- Links a pan motor's rotor to the camera body above it.
- Datum: pan axis, desk z = 0; angles from +x, lens at 90°.
- Rotor: top face z 33.06, Ø28.5 down to z 24.4; pilot Ø8.54, 2 mm high. Three M1.6 × 5 screws rise 2.7 mm above the face on radius 6.7 at 0, 135, 225°; Ø2 dowel at 180°.
- Body: rebate Ø50.5 up to z 28.1; bosses end at z 33 on radius 21 at 30, 150, 210, 330°, for 1.7 × 6 tapping screws. A lead slot at 180°, 9.5 wide, reaches radius 26.7 and needs closing.
- Light board: back at y 17.4, z 32.7, facing 2° upward; M1.6 screws at x ±12.3.
- Fixed block at 270°: 24° wide, radii 14.6 to 17.7, top z 25.1. A fixed ring, inner radius 16.9, rises to z 24.4. Travel ends at ±160°.
- Leads rise through the rotor's Ø6.6 bore and a grommet, Ø8.56, set 0.8 mm into the plate's top, then cross the middle above z 37.
- Loads: 50 N sideways at z 70.5; 92 N at the block.
- 100,000 yearly.

The plate carries the whole upper half, holds small threads and has a stop, lugs and tabs at several levels. Die-cast A380 forms all of that in one shot; only the rotor's seat, pilot hole, dowel hole, screw holes and threads are machined.

The middle rises as a hat over the rotor, so the motor takes up little extra height. The hat's wall is 1.5 mm thick and the disc round it, Ø50.3, is 1.8 mm. Where the rotor's screws grip, the roof is 3 mm thick, enough for their 2.7 mm.

A lug at 90° hangs down to z 23 and overlaps the fixed block by 2.1 mm in height. It is 16° wide, so travel ends at (360 − 24 − 16)/2 = 160° each way.

Four hollow posts rise to meet the body's bosses and take the screw heads inside. A tongue 9.2 mm wide closes the lead slot and sets the plate's angle. Two upright tabs, 3.2 mm thick at the screws, hold the light board.

CAD program (CadQuery, mm):

```python
"""Floor plate."""

import math
import cadquery as cq

WALL = 1.5
TABLE_TOP = 40.9
WINDOW_Z = 32.7
GROOVE_W = 9
COLLAR_L = 0.3
HUB_FLANGE_T = 1.5
CUP_T = 0.76
COIL_Z = 2.9
ROTOR_SCREW_ANGLES = (0, 135, 225)
ROTOR_DOWEL_ANGLE = 180
DOWEL_D = 2
ROTOR_BOSS_T = 3  # the roof's thickness where the rotor's screws grip


class PAN:
    seat = 21.5
    stack = 4
    coil = 1
    shaft_d = 8
    hub_d = 18
    rotor_screw_r = 6.7
    stack_z = COIL_Z + coil
    tube_top = stack_z + stack + coil + 0.1
    hub_z = tube_top + COLLAR_L
    cup_z = hub_z + HUB_FLANGE_T
    face = cup_z + CUP_T
    stub_d = shaft_d + 0.6


PAN_LUG = 16
PAN_LUG_R = (15, 16.5)
PAN_LUG_Z = 23
PLATE_Z, PLATE_TOP, PLATE_R = 26.2, 28, 25.15
HAT_R, HAT_Z = 14.7, PAN.seat + PAN.face
PLATE_SCREW_Z, PLATE_BOSS_Z = 31.4, 33
LIGHT_Y = 17.4
LIGHT_LEAN = 2
LIGHT_SCREW_X = 12.3
LIGHT_TAB_T = 3.2
M16 = 1.6
TAPPING_CLEAR = 1.9
CAST_DRAFT = 1.5
CORE_DRAFT = 3
CAST_FILLET = 0.5


def tan(degrees):
    return math.tan(math.radians(degrees))


def polar(radius, degrees):
    return radius * math.cos(math.radians(degrees)), radius * math.sin(math.radians(degrees))


PLATE_SCREWS = [polar(21, a) for a in (30, 150, 210, 330)]
LIGHT_SCREWS = [(LIGHT_SCREW_X, 0), (-LIGHT_SCREW_X, 0)]
PAN.rotor_screws = [polar(PAN.rotor_screw_r, a) for a in ROTOR_SCREW_ANGLES]
PAN.rotor_dowel = polar(PAN.rotor_screw_r, ROTOR_DOWEL_ANGLE)
LIGHT_PLANE = cq.Plane(origin=(0, LIGHT_Y, WINDOW_Z), xDir=(-1, 0, 0), normal=(0, *polar(1, LIGHT_LEAN)))


def outline(*corners):
    """A closed outline; a third number rounds that corner."""
    points = [c[:2] for c in corners]
    sketch = cq.Sketch().polygon(points + points[:1])
    for x, y, radius in (c for c in corners if len(c) == 3):
        sketch = sketch.reset().vertices(cq.selectors.NearestToPointSelector((x, y, 0))).fillet(radius)
    return sketch.reset()


def rounded_rect(width, height, radius):
    return cq.Sketch().rect(width, height).vertices().fillet(radius).reset()


def sector(radii, middle, angle, z, inset=0):
    """Part of a ring, so many degrees wide, with all its sides moved in by the inset."""
    inner, outer = radii[0] + inset, radii[1] - inset
    inner_half, outer_half = (angle / 2 - math.degrees(math.asin(inset / r)) for r in (inner, outer))
    return (
        cq.Workplane("XY", origin=(0, 0, z))
        .moveTo(*polar(inner, middle - inner_half))
        .threePointArc(polar(inner, middle), polar(inner, middle + inner_half))
        .lineTo(*polar(outer, middle + outer_half))
        .threePointArc(polar(outer, middle), polar(outer, middle - outer_half))
        .close()
        .val()
    )


def drafted_sector(radii, middle, angle, root, tip, draft):
    """Raises part of a ring from root to tip, narrowing by the draft angle."""
    inset = abs(tip - root) * tan(draft)
    sections = [sector(radii, middle, angle, root), sector(radii, middle, angle, tip, inset)]
    return cq.Workplane(obj=cq.Solid.makeLoft(sections, True))


def pegs(places, root, tip, d, draft):
    """Drafted round bosses or cored holes from root up to tip, d across at the tip."""
    length = tip - root
    cone = cq.Solid.makeCone(d / 2 + length * tan(draft), d / 2, length)
    return cq.Workplane("XY", origin=(0, 0, root)).pushPoints(places).eachpoint(lambda loc: cone.moved(loc), True)


def rods(places, start, end, d, plane="XY"):
    """Plain cylinders between two levels of a plane."""
    return cq.Workplane(plane).workplane(offset=start).pushPoints(places).circle(d / 2).extrude(end - start)


def stop_spread(radius):
    """Degrees that draft adds to lug and block at their roots, so that their faces meet at the stop."""
    return math.degrees((PLATE_Z - PAN.seat) * tan(CORE_DRAFT) / radius)


SEAT_R, STOCK = 11.6, 0.3  # radius of the pan rotor's seat, and how far it stands below the hat's ceiling


def floor_plate_casting():
    mouth, ceiling, top, boss, hole = PAN_LUG_R[0], HAT_Z + STOCK, HAT_Z + STOCK + WALL, HAT_Z + ROTOR_BOSS_T, PAN.stub_d / 2 - 0.4
    profile = outline(
        (hole, HAT_Z), (SEAT_R, HAT_Z), (SEAT_R + STOCK, ceiling), (HAT_R, ceiling, 0.8),
        (mouth, PLATE_Z), (PLATE_R, PLATE_Z), (PLATE_R - 0.05, PLATE_TOP),
        (mouth + WALL, PLATE_TOP, CAST_FILLET), (HAT_R + WALL, top, 2),
        (PAN.hub_d / 2 + 0.4, top), (PAN.hub_d / 2 - 0.2, boss), (hole + 0.2, boss),
    )
    plate = cq.Workplane("XZ").placeSketch(profile).revolve(360, (0, 0, 0), (0, 1, 0))

    # the tongue clocks the plate and shuts the body's lead slot
    tongue = (
        cq.Workplane("XY", origin=(1 - PLATE_R, 0, PLATE_Z))
        .placeSketch(rounded_rect(4.4, GROOVE_W + 0.2, 1.4))
        .extrude(PLATE_TOP - PLATE_Z, taper=CAST_DRAFT)
    )
    lug = drafted_sector(
        (mouth + 0.02, PAN_LUG_R[1] + 0.1), 90, PAN_LUG + stop_spread(sum(PAN_LUG_R) / 2), PLATE_Z, PAN_LUG_Z, CORE_DRAFT
    )
    plate = (
        plate.union(tongue)
        .union(lug)
        .union(pegs(PLATE_SCREWS, PLATE_TOP, PLATE_BOSS_Z, 6.3, CAST_DRAFT))
        .cut(pegs(PLATE_SCREWS, PLATE_Z, PLATE_SCREW_Z, 3.6, CORE_DRAFT))
    )

    for x, _ in LIGHT_SCREWS:  # two tabs carry the light board
        sections = []
        for z in (PLATE_TOP, WINDOW_Z + 2):
            less = 2 * (z - WINDOW_Z) * tan(LIGHT_LEAN)
            section = rounded_rect(3.8 - less, LIGHT_TAB_T - less, 0.6 - less / 2)
            sections.append(section.moved(cq.Location(cq.Vector(x, LIGHT_Y - LIGHT_TAB_T / 2, z))))
        plate = plate.union(cq.Workplane("XY").placeSketch(*sections).loft(ruled=True))

    # round the roots of the screw bosses and the tabs
    return (
        plate.edges()
        .filter(
            lambda e: abs(e.Center().z - PLATE_TOP) < 1e-3
            and e.Length() < 25
            and math.hypot(e.Center().x, e.Center().y) < 24
        )
        .fillet(CAST_FILLET)
    )


result = (
    floor_plate_casting()
    .cut(rods([(0, 0)], HAT_Z, TABLE_TOP, PAN.stub_d))
    .cut(pegs([(0, 0)], HAT_Z, HAT_Z + 0.3, PAN.stub_d, 45))
    .cut(rods(PAN.rotor_screws, HAT_Z, TABLE_TOP, M16))
    .cut(rods([PAN.rotor_dowel], HAT_Z, TABLE_TOP, DOWEL_D))
    .cut(rods(PLATE_SCREWS, PLATE_SCREW_Z, PLATE_BOSS_Z, TAPPING_CLEAR))
    .cut(rods(LIGHT_SCREWS, 0, -LIGHT_TAB_T - 0.3, M16, LIGHT_PLANE))
)
```
